- One of two side members of a carton roller conveyor, 2,550 mm long. It stands on two cross rails.
- Datums: infeed end, underside, and the face toward the rollers.
- 27 roller axles end at that face, each tapped M8. They lie 65 mm up; the first is 36.75 mm from the end, the pitch 95.25.
- Cross rails: one M8 bolt each, at 915 and 2,085 mm, 30 mm out from the face.
- Guide brackets: M6 pairs 24 and 40 mm up, at 178, 970, 1,612 and 2,368 mm.
- Chain cover on top, 110 mm up: six M5 points, 490 mm apart from 50 mm on, 30 mm out.
- Drive guard below: three M8 bolts at 1,716, 1,804 and 1,892 mm, 42 mm out.
- Load: 1,000 N spread evenly, plus a person leaning with 800 N on either end. Sag below 3 mm.
- Damp wiping. 40 a year.

Axles need a flat upright face, while cover, guard and rails need level ones. A channel that opens away from the rollers gives all three.

I take stock 304 channel, 110 × 60 × 3 mm, sawn to length, so nothing has to be folded over 2.55 m. The longer overhang is 915 mm. There the moment is 800·0.915 + 392·0.915²/2 = 896 N m. With the bolt hole taken off, the section's modulus is about 22,000 mm³, so the stress is about 41 MPa. The person lowers the end by 800·915²·2,085/(3·200,000·1.31·10⁶) = 1.8 mm; the even load adds about 0.3.

All holes are drilled in a jig, because the axle pitch sets the chains' tension. M8 holes are 9 mm and M6 holes 6.6. A 3 mm flange is too thin for a lasting M5 thread, so the six cover points are 7 mm holes for rivet nuts.

CAD program (build123d, mm):

```python
"""Near channel. Drawn with z along it from the infeed end, x up from mid-height (the underside is at x = -55), and y away from the rollers, from the face toward them."""

import math
from typing import NamedTuple
from build123d import *

CLEARANCE = {3: 3.4, 4: 4.5, 5: 5.5, 6: 6.6, 8: 9, 10: 11, 12: 13.5}
RIVET_NUTS = {4: (6, 10, 4), 5: (7, 12, 5), 6: (9, 14, 6)}  # body, length and plain depth
DRILL_POINT = 118
FRAME_W = 1300
TUBE = 90
BRACE = 50
LOW_RAIL_TOP = 435
SPAN_X = FRAME_W - 2 * TUBE
LOW_RAIL_X = (SPAN_X + BRACE) / 2
LANE_X, LANE_L, NEAR_WEB, ROLLER_L = -225, 2550, -598, 525
CHANNEL_H = 110
CHANNEL_W = 60
CHANNEL_T = 3
FAR_WEB = NEAR_WEB + ROLLER_L
CHANNEL_TOP = LOW_RAIL_TOP + CHANNEL_H
ROLLERS = 27
ROLLER_PITCH = 95.25
ROLLER_Z = 500
ROLLER_X = [LANE_X + (k - (ROLLERS - 1) / 2) * ROLLER_PITCH for k in range(ROLLERS)]
CHAIN_COVER_PITCH = 490
GUARD_X = 304
GUARD_Y = -620
GUARD_BOLT_PITCH = 88
BRACKET_X = (-1322, -530, 112, 868)
BRACKET_Z = 467
X, Y, Z = Vector(1, 0, 0), Vector(0, 1, 0), Vector(0, 0, 1)
SIDES = (-1, 1)


class Bore(NamedTuple):
    """A drilled, tapped or reamed hole: its mouth, the way in, its size and its useful depth."""

    at: Vector
    along: Vector
    d: float
    depth: float
    kind: str = "drill"
    blind: bool = False
    pitch: float = 0

    @property
    def drill_d(self):
        return {"drill": self.d, "tap": round(self.d - self.pitch + 0.01, 1), "ream": self.d - 0.2}[self.kind]

    @property
    def drill_depth(self):
        return self.depth + self.blind * {"drill": 0, "tap": 3 * self.pitch, "ream": 1.5}[self.kind]


def drilled(d, depth, along, points, kind="drill", blind=False, pitch=0):
    return [Bore(Vector(p), along, d, depth, kind, blind, pitch) for p in points]


def clear(m, depth, along, points):
    return drilled(CLEARANCE[m], depth, along, points)


def nut_holes(m, wall, along, points):
    """Holes for blind rivet nuts, where a wall is too thin to be tapped."""
    return drilled(RIVET_NUTS[m][0], wall, along, points)


def at(origin, z=Z, x=None):
    """A place: its origin and where its own z and x point."""
    return Location(Plane(origin, x_dir=x or (Y if abs(z.X) > 0.9 else X), z_dir=z))


def point(place, p):
    return (place * Pos(p)).position


def heading(place, v):
    return point(place, v) - place.position


def seen_from(place, bores):
    """Holes that are laid out in the machine, in the coordinates of the piece at that place."""
    back = place.inverse()
    return [b._replace(at=point(back, b.at), along=heading(back, b.along)) for b in bores]


def tip(d):
    return d / 2 / math.tan(math.radians(DRILL_POINT / 2))


def drill(bores):
    """Cuts the holes into the part being built; blind ones end in the drill's point."""
    cutters = []
    for b in bores:
        r, pilot = b.d / 2, b.drill_d / 2
        floor = [(pilot, b.depth), (pilot, b.drill_depth)] * (b.blind and b.kind != "drill")
        corners = [(0, 0), (r, 0), (r, b.depth), *floor, (0, b.drill_depth + b.blind * tip(b.drill_d))]
        section = Face(Wire.make_polygon([(u, 0, v) for u, v in corners]))
        cutters.append(Solid.revolve(section, 360, Axis.Z).moved(at(b.at, b.along)))
    if cutters:
        add(cutters, mode=Mode.SUBTRACT)


LANE_BOLT_Y = (NEAR_WEB - CHANNEL_W / 2, FAR_WEB + CHANNEL_W / 2)
LANE_ENDS = (LANE_X - LANE_L / 2, LANE_X + LANE_L / 2)
CHANNEL_MID = LOW_RAIL_TOP + CHANNEL_H / 2
NEAR_AT = at((LANE_ENDS[0], NEAR_WEB, CHANNEL_MID), X, Z)
COVER_BOLTS = [Vector(LANE_X + (k - 2.5) * CHAIN_COVER_PITCH, NEAR_WEB - CHANNEL_W / 2, CHANNEL_TOP) for k in range(6)]
GUARD_BOLTS = [Vector(GUARD_X + k * GUARD_BOLT_PITCH, GUARD_Y - 20, LOW_RAIL_TOP) for k in (-1, 0, 1)]
BRACKET_SCREW_Z = 8


def channel_bores(web, out, bolt_y):
    axles = clear(8, CHANNEL_T, out, [(x, web, ROLLER_Z) for x in ROLLER_X])
    brackets = clear(6, CHANNEL_T, out, [(x, web, BRACKET_Z + s * BRACKET_SCREW_Z) for x in BRACKET_X for s in SIDES])
    return axles + brackets + clear(8, CHANNEL_T, Z, [(s * LOW_RAIL_X, bolt_y, LOW_RAIL_TOP) for s in SIDES])


NEAR_BORES = seen_from(NEAR_AT, channel_bores(NEAR_WEB, -Y, LANE_BOLT_Y[0]) + nut_holes(5, CHANNEL_T, -Z, COVER_BOLTS) + clear(8, CHANNEL_T, Z, GUARD_BOLTS))


def channel_section():
    with BuildSketch() as section:
        Rectangle(CHANNEL_H, CHANNEL_W, align=(Align.CENTER, Align.MIN))
        with Locations((0, CHANNEL_T)):
            Rectangle(CHANNEL_H - 2 * CHANNEL_T, CHANNEL_W, align=(Align.CENTER, Align.MIN), mode=Mode.SUBTRACT)
    return section.sketch


section = channel_section()
length = LANE_L
mitres = (0, 0)
bores = NEAR_BORES

with BuildPart() as piece:
    extrude(section.moved(Pos(0, 0, -TUBE)), length + 2 * TUBE)
    for z, angle, keep in zip((0, length), mitres, (Keep.TOP, Keep.BOTTOM)):
        split(bisect_by=Plane((0, 0, z), z_dir=Z.rotate(Axis.Y, -angle)), keep=keep)
    drill(bores)

result = piece.part
```
